Right-angle reduction, 6:1, between a small brushed motor and a toy aircraft's rotor. Datum: the point where the pinion's axis crosses the vertical rotor axis.
- Pinion: 9 involute teeth, module 0.3, 20°, profile shift +0.3, in nylon. It lies from 6.3 to 9.3 mm out from the rotor axis, above the gear.
- Rotor shaft: 1.5 mm steel, knurled above a 2.4 mm head whose upper face is 4.3 mm below the datum. The gear drives it without slip.
- A bronze bush, 3 mm across, ends 1.0 mm below the datum. The gear's hub runs against it as a thrust face.
- Housing: 9.4 mm inside radius.
- Speed: 5,700 rpm in hover, 7,200 at most.
- Motor torque: 0.55 mN·m in hover, 0.9 peak, and 2.5 for 0.2 s if the rotor is blocked.
- Greased for life, open to some dust.
- Quantity: 1,200,000 a year.

With 9 pinion teeth, 6:1 means 54 teeth. They stand on the face of a 1 mm disc, in the line of draw, so a plain two-part mould forms them. Acetal runs well on both nylon and bronze.

The tooth ring's width is set by geometry. The pinion's base radius is 1.27 mm, and six times that is 7.6 mm; further in, the flanks have no involute to roll on. Further out the tips grow sharp. I use 7.9 to 8.7 mm, where the tips go from 0.21 to 0.15 mm wide.

A blocked rotor puts 2.5 x 6 / 8.3 = 1.8 N on the teeth. On one tooth 0.65 mm high, with a root 0.57 mm thick and 0.8 mm wide, that is 27 MPa, about half of acetal's yield.

The hub is 3.28 mm tall and fills the space between head and bush, less 0.02 mm. Its 1.46 mm bore presses on the knurl. Five holes open the web.

The model, in CadQuery:

```python
"""Crown gear. The rotor's axis is z, pointing up; the brief's datum lies at z = -5.3."""

import math
import cadquery as cq

WALL = 1.0
MOTOR_Z = -5.3
MODULE, PINION_TEETH, CROWN_TEETH, PRESSURE, SHIFT, BACKLASH = 0.3, 9, 54, 20, 0.3, 0.1
CROWN_R = (7.9, 8.7)
CROWN_TIP, CROWN_ROOT = 1.2, 1.85  # below the motor's axis
SHAFT_D = 1.5
SHAFT_BOTTOM = -9.6
BUSHES = (-6.3, -1.7)
THRUST_GAP = 0.02
PRESS = 0.04  # the gear also seats on the shaft's head, and holds on its knurl


def tan(degrees):
    return math.tan(math.radians(degrees))


def turned(profile):
    """A solid of revolution about z through the points (r, z)."""
    return cq.Workplane("XZ").polyline(profile).close().revolve(360, (0, 0, 0), (0, 1, 0))


BASE_R = MODULE * PINION_TEETH / 2 * math.cos(math.radians(PRESSURE))
RATIO = CROWN_TEETH / PINION_TEETH


def pinion_half_tooth(r):
    """Half the angle of a pinion's involute tooth at radius r, in radians."""
    roll = math.acos(min(BASE_R / r, 1))
    return (math.pi / 2 + 2 * SHIFT * tan(PRESSURE)) / PINION_TEETH + tan(PRESSURE) - math.radians(PRESSURE) - math.tan(roll) + roll


def crown_section(r):
    """A crown tooth at radius r: the rack that the pinion rolls on there."""
    rolling = r / RATIO
    flank = math.tan(math.acos(BASE_R / rolling))
    half = math.pi * r / CROWN_TEETH - rolling * pinion_half_tooth(rolling) - BACKLASH / 2
    points = [(r, side * (half + (depth - rolling) * flank), MOTOR_Z - depth) for side, depth in ((-1, CROWN_ROOT), (-1, CROWN_TIP), (1, CROWN_TIP), (1, CROWN_ROOT))]
    return cq.Wire.makePolygon([cq.Vector(*p) for p in points], close=True)


CROWN_FACE = MOTOR_Z - CROWN_ROOT

top, bore = BUSHES[0] - THRUST_GAP, SHAFT_D / 2 - PRESS / 2
body = turned([(bore, top - 0.3), (bore + 0.2, top), (1.75, top), (1.8, CROWN_FACE), (CROWN_R[1] + 0.1, CROWN_FACE), (CROWN_R[1] + 0.1, CROWN_FACE - WALL),
               (1.8, CROWN_FACE - WALL), (1.75, SHAFT_BOTTOM), (bore + 0.2, SHAFT_BOTTOM), (bore, SHAFT_BOTTOM + 0.3)])

tooth = cq.Solid.makeLoft([crown_section(r) for r in CROWN_R], True)
teeth = (
    cq.Workplane("XY")
    .polarArray(0, 180 / CROWN_TEETH, 360, CROWN_TEETH)
    .eachpoint(lambda loc: tooth.moved(loc))
)

holes = (
    cq.Workplane("XY", origin=(0, 0, CROWN_FACE))
    .polarArray(4.8, 0, 360, 5)
    .circle(1.7)
    .extrude(-WALL)
)

gear = body.union(teeth).cut(holes)

result = gear
```
